- Stiffens a 2 mm sheet tray that carries fuses and contactors between two spokes of a drone's frame.
- Datum: the frame's centre, x outward along the middle of the tray. The piece lies against the tray's underside.
- The spokes run 22.5° to each side of x. The next tray shares each spoke, so stay short of the spoke's centreline.
- Rivet holes of 4.9 mm through tray and spoke: x = 540, y = ±209.6 mm. Holes through the tray alone: x = 540, y = ±70.
- Near the spokes, the outer part of the tray's sheet begins at x = 523. Screw heads stand under it from x = 556 outward.
- It carries 1.8 kg, spread along its length. The blades shake the frame at up to 90 Hz, and the first mode must lie above that.
- Outdoors. 160 a year.

Stiffness for its weight is the whole task, and the strip between x = 523 and 556 is narrow, so the depth has to go downward. An angle does that and gives a flat leg for the rivets.

I take 6061 angle, 30 × 30 × 2 mm, with 10,200 mm⁴. Over the 419 mm between its end rivets, with 1.8 kg and its own 0.14 kg spread along it, the first mode comes to about 110 Hz. An angle of 25 mm would give 84 Hz, under the blades.

The heel lies at x = 523 and the flat leg ends at 553, 3 mm short of the screw heads. Both ends are mitred along the spokes and stop 2 mm short of their centrelines, measured across the tray, so the neighbour's beam has room.

It is sawn and drilled in a jig. Two rivets tie it to the spokes through the tray, and two stitch the sheet to it.

The part in CadQuery (millimetres):

```python
"""Tray beam. An angle from spoke to spoke; x runs out from the centre of the hub, and z down from the tray."""

import math
import cadquery as cq

ARMS = 8
STEP = 360 / ARMS
HALF = STEP / 2
COS, TAN = (f(math.radians(HALF)) for f in (math.cos, math.tan))
RIVET_HOLE = 4.9
SHEET = 2
TRAY_OUTER = (523, 645)
TRAY_BEAM, TRAY_BEAM_RIVET = 30, 540
BEAM_RIVETS = [(TRAY_BEAM_RIVET, s * (TRAY_BEAM_RIVET * TAN - 13 / COS)) for s in (1, -1)]
TRAY_STITCHES = [(TRAY_BEAM_RIVET, s * 70) for s in (1, -1)]


def tray_edge(x):
    """A tray ends just short of the middle of its spokes."""
    return x * TAN - 2


heel = TRAY_OUTER[0]
toe = heel + TRAY_BEAM
inside = cq.Workplane("XY", origin=(heel + SHEET, 0, SHEET)).box(
    TRAY_BEAM, 2 * toe, TRAY_BEAM, centered=(False, True, False)
)
beam = (
    cq.Workplane("XY")
    .polyline([(heel, -tray_edge(heel)), (toe, -tray_edge(toe)), (toe, tray_edge(toe)), (heel, tray_edge(heel))])
    .close()
    .extrude(TRAY_BEAM)
    .cut(inside)
    .pushPoints(BEAM_RIVETS + TRAY_STITCHES)
    .circle(RIVET_HOLE / 2)
    .cutBlind(TRAY_BEAM)
)

result = beam
```
